The folded cover over a cart's electrics, 1.5 mm sheet in aluminium 5052, ends at the front in an upright plane and needs closing there. Measured on the inside of the cover from the middle of its top edge, the opening is 290 mm wide at the top, widens in straight slopes to 459.4 mm at 58 mm down, and runs straight down to 112.6 mm, where it is open. The cover slopes down to this plane at 45°. The closure meets rain, dust and light knocks, and a steel plate stands 11 mm behind it, from 64 mm under the top edge to below the lower edge. The seam will be in full view. The cover has to be lifted off by one person. 200 a year.

A closure in the same alloy and thickness as the cover can be TIG welded to it without burning through the thinner side, and stays light for lifting. So this is a flat 1.5 mm blank of 5052-H32, laser-cut, with no folds and no holes for rain to enter.

The outline follows the inside of the opening, not its outside. Placed against the cover's end, the blank leaves the cut edge of the cover bare all round. That edge and the blank's own edge form an open corner, which the weld fills and which is then ground to a clean line. A blank cut to the outside would hide that corner.

The lower edge is straight, level with the ends of the cover's sides, and left plain. In the lowest 49 mm, a knock can bend the sheet back by 11 mm before the steel plate behind it takes over. The 64 mm above have no plate behind them: there the sheet has only its own stiffness and the weld round it, and a hard knock will leave a dent.

The model, in FreeCAD:

```python
"""Hood front."""

import math
import FreeCAD as App
import Part
from FreeCAD import Vector

HALF, FLANK_T = 228, 1.5  # the cart's steel sides, which the cover laps: half the width between them, and their thickness
HOOD_LINE = ((-868, 664), (-425, 668), (-235, 644), (-50, 566), (120, 451), (218, 354))
HOOD_T = 1.5
HOOD_TOP = 145
HOOD_SIDE = HALF + FLANK_T + 0.2
HOOD_BEVEL = 26
HOOD_DEPTH = 80
HOOD_DROP = (HOOD_SIDE - HOOD_TOP) * math.tan(math.radians(HOOD_BEVEL))


def cos(angle):
    return math.cos(math.radians(angle))


def heading(a, b):
    return math.degrees(math.atan2(b[1] - a[1], b[0] - a[0]))


def hood_slope(k):
    return heading(HOOD_LINE[k], HOOD_LINE[k + 1])


drop, depth = HOOD_DROP / cos(hood_slope(4)), HOOD_DEPTH / cos(hood_slope(4))
side = [(HOOD_SIDE, -depth), (HOOD_SIDE, -drop), (HOOD_TOP, 0)]
corners = [Vector(y, z, 0) for y, z in side + [(-y, z) for y, z in side[::-1]]]
front = Part.Face(Part.makePolygon(corners + corners[:1])).extrude(Vector(0, 0, HOOD_T))

result = front
Part.show(result)
```
